This housing joins a robot's bend axis to its tool drive. Datum: the point where the bend axis (y) crosses the flange axis (x, tool toward −x), in mm.

- Bend reducer's output: face at y 75, spigot 140, nine M12 screws of class 12.9 on a 104 circle put in from −y, one 6 mm pin. Its old grease leaves through this housing, from a way in that face at x −5.6, z 31.5.
- Flange reducer's case: face at x −183, spigot 156 reaching 20 in, sixteen M6 screws on a 174 circle, one 6 mm pin.
- Motor: face at x −103, axis at y −65, shaft toward −x, frame 88 square, pilot 80, four M6 screws on a 100 circle.
- Its pinion drives an 88 mm wheel on the flange axis, x −149 to −127, in grease.
- Cover over the M12 heads: a plate 200 across and 3 thick on a face at y 12, five M5 screws on a 168 circle, one of which also holds the clip of the motor's leads.
- Load: 220 kg centred 456 ahead and 150 aside; the bend drive peaks at 3.2 kN m.
- Coolant splash outside. Weight here loads every other joint.
- 600 a year.

Two drives at right angles, a motor beside them and a grease-tight gear room make a shape that is best cast in one piece. Ductile iron from a sand mould gives the strength with thin walls; the gear room's back wall is 8 mm.

The hub toward the bend reducer is 186 mm across. Its floor under the M12 heads is 20 mm thick, in a recess open to −y so that a key reaches them. At 70 kN a screw and a friction of 0.15, nine screws at 52 mm radius hold 9 × 70 × 0.15 × 0.052 = 4.9 kN m, above the 3.2 kN m peak.

All the load passes through the neck between hub and gear room. It meets the room's back wall behind the motor in a 10 mm radius, because a sharp corner there would start a crack. The rim of the nose is pocketed on either side of the motor, and small gussets stiffen the motor's plate. Two of the motor's four screw holes run through into the gear room, so its screws go in with thread lock, which keeps the grease in.

CAD program (CadQuery, mm):

```python
"""Wrist body."""

import math
import cadquery as cq

X, Y, Z = cq.Vector(1, 0, 0), cq.Vector(0, 1, 0), cq.Vector(0, 0, 1)
PITCH = {5: 0.8, 6: 1}
CLEAR = {12: 13.5}  # ISO 273, medium
LEAD = 0.8  # lead-in of every seat and spigot
PLUG_D = 12
PLUG_PITCH = 1.5
PLUG_SINK = (20, 5)
TAPER_PLUG = (10, 14, 2)  # DIN 906: its length, the countersink that it lies under, and how deep
DOWELS = {6: (16, 10)}  # ISO 8734: length, and how far it is pressed in
TIGHT = {6: 5.98}
ZERO_MARK = (3, 2.5)  # a drilled spot on either side of each joint; the two stand in line at that axis's zero
MOTOR6_FRAME, MOTOR6_PILOT, MOTOR6_CIRCLE, MOTOR6_SCREW = 88, 80, 100, 6
PILOT_HEIGHT = 3
RV5_OUT, RV5_FACE, RV5_OUT_CIRCLE, RV5_OUT_SCREWS = 140, 48, 104, 9
RV5_WAY, RV5_DOWEL = (32, 100), (6, 52, 260)
RV6_SPIGOT, RV6_BACK, RV6_CIRCLE, RV6_SCREWS, RV6_SCREW, RV6_DOWEL = 156, 20, 174, 16, 6, 6
CENTRES6 = 2 * (23 + 42) / 2
CHEEK5_Y = 123
HUB5_R = 93
HUB5_Y = (12, 79)
HUB5_FLOOR = 55
WRIST_COVER_SCREWS = (168, 4, 5)
NOSE_R, NOSE_X, NOSE_RIM, MOTOR6_X = 95, -183, 22, -103
NECK_BLEND = 10  # between the neck and the gear room's back wall, behind motor 6
POINT, JIG_POINT = math.tan(math.radians(20)), math.tan(math.radians(31))  # of 140 degree carbide drills, and of the 118 degree ones that go through a jig


def aim(at, way, x=None):
    """A place whose z points along way."""
    if x is None:
        x = Y if abs(way.x) > 0.99 else X - way * way.x
    return cq.Plane(at, x, way)


def polar(radius, angle):
    return radius * math.cos(math.radians(angle)), radius * math.sin(math.radians(angle))


def ring(place, d, count, z=0, start=0):
    return [place.toWorldCoords((*polar(d / 2, start + k * 360 / count), z)) for k in range(count)]


def outline(workplane, points):
    """A closed wire through (u, v) corners; a third number rounds that corner."""
    runs, flat = [], [cq.Vector(p[0], p[1], 0) for p in points]
    for k, point in enumerate(points):
        here = flat[k]
        if len(point) < 3:
            runs.append([here])
            continue
        radius = point[2]
        a, b = (flat[k - 1] - here).normalized(), (flat[(k + 1) % len(flat)] - here).normalized()
        half = math.acos(max(-1, min(1, a.dot(b)))) / 2
        tangent = radius / math.tan(half)
        runs.append([here + a * tangent, here + (a + b).normalized() * (radius / math.sin(half) - radius), here + b * tangent])
    path = workplane.moveTo(runs[0][0].x, runs[0][0].y)
    for k, run in enumerate(runs):
        if k:
            path = path.lineTo(run[0].x, run[0].y)
        if len(run) == 3:
            path = path.threePointArc((run[1].x, run[1].y), (run[2].x, run[2].y))
    return path.close()


def along_y(points, start, end):
    return outline(cq.Workplane("XZ", origin=(0, start, 0)), points).extrude(start - end)


def along_z(points, start, end):
    return outline(cq.Workplane("XY", origin=(0, 0, start)), points).extrude(end - start)


def spun(profile, place):
    """Revolves a closed (radius, height) profile about the z of place."""
    section = cq.Plane(place.origin, place.xDir, place.yDir * -1)
    return outline(cq.Workplane(section), profile).revolve(360, (0, 0), (0, 1))


def bored(at, way, profile):
    return [spun(profile, aim(point, way)).val() for point in at]


def seat(at, way, d, depth, fit=False):
    r = d / 2
    mouth = [(r + LEAD, 0), (r, -LEAD)] if fit else [(r, 0)]
    return bored([at], way, [(0, 0), *mouth, (r, -depth), (0, -depth)])


def drilled(at, way, d, depth, point=POINT):
    r = d / 2
    return bored(at, way, [(0, 0), (r, 0), (r, -depth), (0, -depth - r * point)])


def threaded(at, way, d, depth, pitch, point=POINT):
    r, core = d / 2, round(d - pitch + 0.01, 1) / 2
    end = depth + 3 * pitch
    return bored(at, way, [(0, 0), (r, 0), (r, -depth), (core, -depth), (core, -end), (0, -end - core * point)])


def tapped(at, way, d, engaged):
    return threaded(at, way, d, math.ceil(engaged + 1.6 * PITCH[d]), PITCH[d])


def dowel_hole(at, way, d):
    r, depth = TIGHT[d] / 2, DOWELS[d][1] + 1
    return bored([at], way, [(0, 0), (r, 0), (r, -depth), (r - 0.1, -depth), (r - 0.1, -depth - 1), (0, -depth - 1 - (r - 0.1) * POINT)])


def taper_port(at, way, passage):
    """A grease port whose plug lies under the surface."""
    r = TAPER_PLUG[1] / 2
    return [
        *threaded([at], way, PLUG_D, TAPER_PLUG[0] + TAPER_PLUG[2] + 3, PLUG_PITCH, JIG_POINT),
        *drilled([at], way, 10.5, passage, JIG_POINT),
        *bored([at], way, [(0, 0), (r, 0), (0, -r)]),
    ]


RV5_ON_WRIST = aim(Y * CHEEK5_Y, Y * -1)
RV6_AT = aim(X * NOSE_X, X * -1)
MOTOR6_AT = aim(cq.Vector(MOTOR6_X, -CENTRES6, 0), X * -1, Z * -1)

nose = aim(X * NOSE_X, X)
hub = aim(cq.Vector(0, 0, 0), Y)
wall, near = MOTOR6_X - 5, HUB5_Y[0] + 2  # the gear room's back, and the neck's side toward motor 6
back = wall - NOSE_X

neck = (
    along_y([(-160, -76), (-104, -53, 50), (-30, -80), (-30, 80), (-104, 53, 50), (-160, 76)], near - NECK_BLEND, HUB5_Y[1] - 2)
    .cut(along_z([(0, -10), (0, near), (wall, near, NECK_BLEND), (wall, -10)], -100, 100))
    .cut(along_z([(-170, -10), (-170, near), (wall - 6, near), (wall - 6, -10)], -100, 100))
    .intersect(cq.Workplane("YZ", origin=(-170, 0, 0)).circle(NOSE_R - 1).extrude(170))
)

# of the nose: it deepens toward the hub, and has a pocket on either side of motor 6
rim = spun([(0, 0), (NOSE_R, 0), (NOSE_R, 42, 6), (72, 52, 10), (0, 52)], nose).cut(
    along_z([(NOSE_X + NOSE_RIM, -100), (NOSE_X + NOSE_RIM, -86, 30), (-141, -46), (-125, -32), (-125, -100)], -100, 100)
)
for side in (-1, 1):
    pocket = (
        outline(cq.Workplane("YZ", origin=(-120, 0, 0)), [(-33, side * 58, 4), (-33, side * 83, 4), (-60, side * 66, 4)])
        .extrude(-32)
        .faces("<X").edges().fillet(3)
    )
    rim = rim.cut(pocket)

body = (
    spun([(0, 0), (83, 0), (83, 27, 6), (62, 48, 10), (62, back, 6), (0, back)], nose)
    .union(rim)
    .union(spun([(0, HUB5_Y[0]), (HUB5_R, HUB5_Y[0], 2), (HUB5_R, HUB5_Y[1], 2), (0, HUB5_Y[1])], hub))
    .union(neck)
    .union(cq.Workplane(MOTOR6_AT).rect(MOTOR6_FRAME + 2, MOTOR6_FRAME + 2).extrude(15).edges("|X").fillet(7))
    .union(spun([(0, 10), (40, 10), (40, 68, 12), (0, 68)], MOTOR6_AT))
)
for z in (-26, 20):  # gussets behind the motor's plate
    body = body.union(along_z([(-116, -109), (-146, -90), (-146, -60), (-116, -60)], z, z + 6))
body = body.union(cq.Workplane("XZ", origin=(-141, -110, 0)).circle(14).extrude(-20))  # grease boss
for side in (-1, 1):  # gussets behind the nose
    body = body.union(along_y([(-143, side * 50), (-143, side * (NOSE_R - 7)), (-110, side * 50)], -32, -24))

# gear room and the recess for the output screws
body = (
    body.cut(spun([(0, -1), (75, -1), (75, RV6_BACK + 3), (68, RV6_BACK + 3), (68, 30, 6), (51, 40, 6), (51, 67, 5), (0, 67)], nose))
    .cut(cq.Workplane(MOTOR6_AT).workplane(offset=15).circle(29).extrude(42.5))
    .cut(spun([(0, 0), (75, 0), (75, HUB5_FLOOR - 3, 4), (0, HUB5_FLOOR - 3)], hub))
)

WRIST_COVER_AT = aim(Y * HUB5_Y[0], Y * -1)
WRIST_COVER_HOLES = [polar(WRIST_COVER_SCREWS[0] / 2, a) for a in (*range(45, 360, 360 // WRIST_COVER_SCREWS[1]), -90)]  # the last takes the screw of the leads' clip
PORT6_IN, PORT5_Y = cq.Vector(-141, -110, 0), 66
PORT5_WAY = cq.Vector(polar(1, RV5_WAY[1])[0], 0, polar(1, RV5_WAY[1])[1])
WRIST_CUTS = [
    # Reducer 5 output, dowel and grease way
    *seat(Y * HUB5_Y[1], Y, RV5_OUT, 4, True),
    *dowel_hole(RV5_ON_WRIST.toWorldCoords((*polar(*RV5_DOWEL[1:]), RV5_FACE)), Y, RV5_DOWEL[0]),
    *drilled([RV5_ON_WRIST.toWorldCoords((*polar(*RV5_WAY), RV5_FACE))], Y, 8, 9),
    # Bolt face and reducer 5 output screws
    *seat(Y * (HUB5_FLOOR - 3), Y * -1, 138, 3),
    *drilled(ring(RV5_ON_WRIST, RV5_OUT_CIRCLE, RV5_OUT_SCREWS, CHEEK5_Y - HUB5_FLOOR), Y * -1, CLEAR[12], 25),
    # Cover screws
    *tapped([WRIST_COVER_AT.toWorldCoords((*p, 0)) for p in WRIST_COVER_HOLES], Y * -1, WRIST_COVER_SCREWS[2], 9),
    # Grease inlet 6
    *seat(PORT6_IN, Y * -1, PLUG_SINK[0], 3),
    *seat(PORT6_IN, Y * -1, PLUG_D, 17),
    # Accessory holes
    *tapped([cq.Vector(MOTOR6_X - 7.5, -110, z) for z in (-22, 22)], Y * -1, 5, 4),
    # Reducer 6 spigot, case screws and dowel
    *seat(RV6_AT.origin, X * -1, RV6_SPIGOT, RV6_BACK + 3, True),
    *tapped(ring(RV6_AT, RV6_CIRCLE, RV6_SCREWS, 0, 180 / RV6_SCREWS), X * -1, RV6_SCREW, 8),
    *dowel_hole(RV6_AT.toWorldCoords((RV6_CIRCLE / 2, 0, 0)), X * -1, RV6_DOWEL),
    # Motor 6 pilot, shaft way and screws
    *seat(MOTOR6_AT.origin, X, MOTOR6_PILOT, PILOT_HEIGHT + 1, True),
    *seat(MOTOR6_AT.origin, X, 54, 15),
    *drilled(ring(MOTOR6_AT, MOTOR6_CIRCLE, 4, 0, 45), X, MOTOR6_SCREW, 15, 0),
    # Grease outlet 5
    *taper_port(PORT5_WAY * HUB5_R + Y * PORT5_Y, PORT5_WAY, HUB5_R - RV5_WAY[0] + 6),
    # Zero marks
    *drilled([cq.Vector(0, HUB5_Y[1] - 7, HUB5_R)], Z, *ZERO_MARK),
    *drilled([cq.Vector(NOSE_X + 7, -NOSE_R, 0)], Y * -1, *ZERO_MARK),
]

result = body.cut(cq.Workplane("XY").newObject(WRIST_CUTS), clean=False)
```
